Eight air tubes, 1.8 mm outside, run from a patient's sleeve to a belt unit, and must part from it together when snagged. Their common connector enters a socket 35.6 x 7.8 mm and 10.6 mm deep, with a groove 3.6 mm wide and 1.2 mm high above it, 8 mm to the left of the middle as one looks in. Eight 1.6 mm steel pins at 4 mm pitch reach 4.6 mm past its nose; a rubber seal of 32 x 4.4 x 1.5 mm, glued into the nose, grips them with about 8 N. The tubes are cemented in for good. Fingers pull it daily, and 50 a year are needed.

Eight long bores, a key and a finger grip in one small piece suit powder printing in PA12. Printed nylon is porous, so a thin dip of paint seals it.

The body is 35 × 7.2 mm and 11 mm long, which gives 0.3 mm of play all round: the seal, not the socket, should set the pull. A 0.4 mm chamfer leads it in. A rib 3 mm wide and 1.2 mm high, off centre, lets it enter one way only, so the tubes can't be swapped.

The nose has a pocket for the seal. From the nose, each bore is 2.4 mm wide for 5 mm, so the pins end 0.4 mm short of the tubes. The remaining 14 mm are 2.1 mm wide, with room for cement round a 1.8 mm tube. The rear mouths flare, so that no edge cuts into a tube.

Outside the case, a grip 39 mm wide and 8 mm long has notches for two fingers.

The part in build123d (millimetres):

```python
"""Tube plug."""

from build123d import *

ROWS = range(8)
TUBE_D = 1.8
OUTLET_PITCH = 4
OUTLETS = [(row - 3.5) * OUTLET_PITCH for row in ROWS]
PLUG_W = 35
PLUG_H = 7.2
PLUG_L = 11
PLUG_LEAD = 0.4
PLUG_GRIP_W, PLUG_GRIP_L, PLUG_NOTCHES = 39, 8, (2.5, 5.5)
PLUG_KEY_Y, PLUG_KEY_W, PLUG_KEY_H = 8, 3, 1.2  # a rib on its top: it goes in one way only
PLUG_BORE, PLUG_ROOM_D, PLUG_ROOM_L = TUBE_D + 0.3, 2.4, 5  # the tubes are potted in, up to the room for the pins
SEAL_W = 32
SEAL_H = 4.4
SEAL_T = 1.5
SEAL_PLAY = 0.2
CUT = Mode.SUBTRACT
EAST = Rot(0, 90, 0)
WEST = Rot(0, -90, 0)

back = -PLUG_L - PLUG_GRIP_L
with BuildPart() as plug:
    with BuildSketch(Plane.YZ):
        Rectangle(PLUG_W, PLUG_H)
    extrude(amount=-PLUG_L)
    chamfer(plug.faces().sort_by(Axis.X)[-1].edges(), PLUG_LEAD)
    with BuildSketch(Plane.XZ.offset(-PLUG_KEY_Y)):
        Polygon(*[(x, PLUG_H / 2 + z) for x, z in ((-PLUG_LEAD, 0), (-PLUG_LEAD - PLUG_KEY_H, PLUG_KEY_H), (-PLUG_L, PLUG_KEY_H), (-PLUG_L, 0))], align=None)
    extrude(amount=PLUG_KEY_W / 2, both=True)
    with BuildSketch():  # the grip, notched for two fingers
        with Locations((back + PLUG_GRIP_L / 2, 0)):
            RectangleRounded(PLUG_GRIP_L, PLUG_GRIP_W, 1)
        with Locations(*[(back + x, side * PLUG_GRIP_W / 2) for x in PLUG_NOTCHES for side in (-1, 1)]):
            Circle(0.9, mode=CUT)
    extrude(amount=PLUG_H / 2, both=True)
    with BuildSketch(Plane.YZ):
        Rectangle(SEAL_W + 2 * SEAL_PLAY, SEAL_H + 2 * SEAL_PLAY)
    extrude(amount=-SEAL_T, mode=CUT)
    with Locations(*[Pos(0, y, 0) * EAST for y in OUTLETS]):
        CounterBoreHole(PLUG_BORE / 2, PLUG_ROOM_D / 2, PLUG_ROOM_L, -back)
    with Locations(*[Pos(back, y, 0) * WEST for y in OUTLETS]):  # flared, so that no edge bears on a tube
        CounterSinkHole(PLUG_BORE / 2, PLUG_BORE / 2 + 0.5, 3, 60)

result = plug.part
```
